We need the heated plate that a printer builds on, 120 a year. The nozzle covers 231 x 208 mm, and over that area the plate must stay flat within 0.1 mm at 60 °C with 0.5 kg of models on it. A 196 x 170 mm heating mat is stuck underneath and a magnetic foil on top, which holds a removable steel sheet.

From the plate's centre, four M4 levelling studs on springs stand at (±109, ±94) mm, and their heads may not rise into the foil. Two 3 mm pins at (±100, 105), behind the nozzle's reach, locate the steel sheet.

The mat doesn't reach the edges, so the plate has to spread its heat: aluminium, 6061. Rolled plate can bow when it is cut or warmed, so the blank comes from stress-relieved stock and is skimmed alike on both faces.

At 250 x 220 x 5 mm it holds the whole printed area, with room for the pins behind. Treated as a beam on the studs' 218 mm spacing, 5 N of models bend it 5 x 218³ / (48 x 69,000 x 2290) = 0.007 mm, so flatness depends on the skimming, not on the load.

Four 4 mm holes take clinch studs that are pressed in flush, and the foil lies flat over them. The pins' holes are reamed 0.02 mm under size for a press fit. Corners have a 4 mm radius. It weighs 0.74 kg.

The model, in FreeCAD:

```python
"""Bed plate. Both faces are milled flat."""

import FreeCAD as App
import Part
from FreeCAD import Vector

DOWN = Vector(0, 0, -1)
SIDES = (-1, 1)
STUD_HOLE = 4
PIN_PRESS = 0.02  # reamed under an ISO 2338 m6 pin
BED_W = 250
BED_D = 220
BED_T = 5
LEVEL_AT = [(s * 109, e * 94) for s in SIDES for e in SIDES]
BED_PINS = [(s * 100, 105) for s in SIDES]
BED_PIN_D = 3


def pin_seat(at, along, d, depth):
    r = (d - PIN_PRESS) / 2
    sink = (d + 0.6) / 2
    mouth = Part.makeCone(sink, r, sink - r, at, along)
    bore = Part.makeCylinder(r, depth - (sink - r), at + along * (sink - r), along)
    return mouth.fuse(bore)


BED_HOLES = [*[Part.makeCylinder(STUD_HOLE / 2, BED_T + 1, Vector(*p, BED_T), DOWN) for p in LEVEL_AT],  # flush clinch studs
             *[pin_seat(Vector(*p, BED_T), DOWN, BED_PIN_D, BED_T + 2) for p in BED_PINS]]


def bed_plan():
    plan = Part.makeBox(BED_W, BED_D, BED_T, Vector(-BED_W / 2, -BED_D / 2, 0))
    corners = [e for e in plan.Edges if e.BoundBox.ZLength > BED_T / 2]
    return plan.makeFillet(4, corners)


part = bed_plan()
for hole in BED_HOLES:
    part = part.cut(hole)

result = part.removeSplitter()
Part.show(result)
```
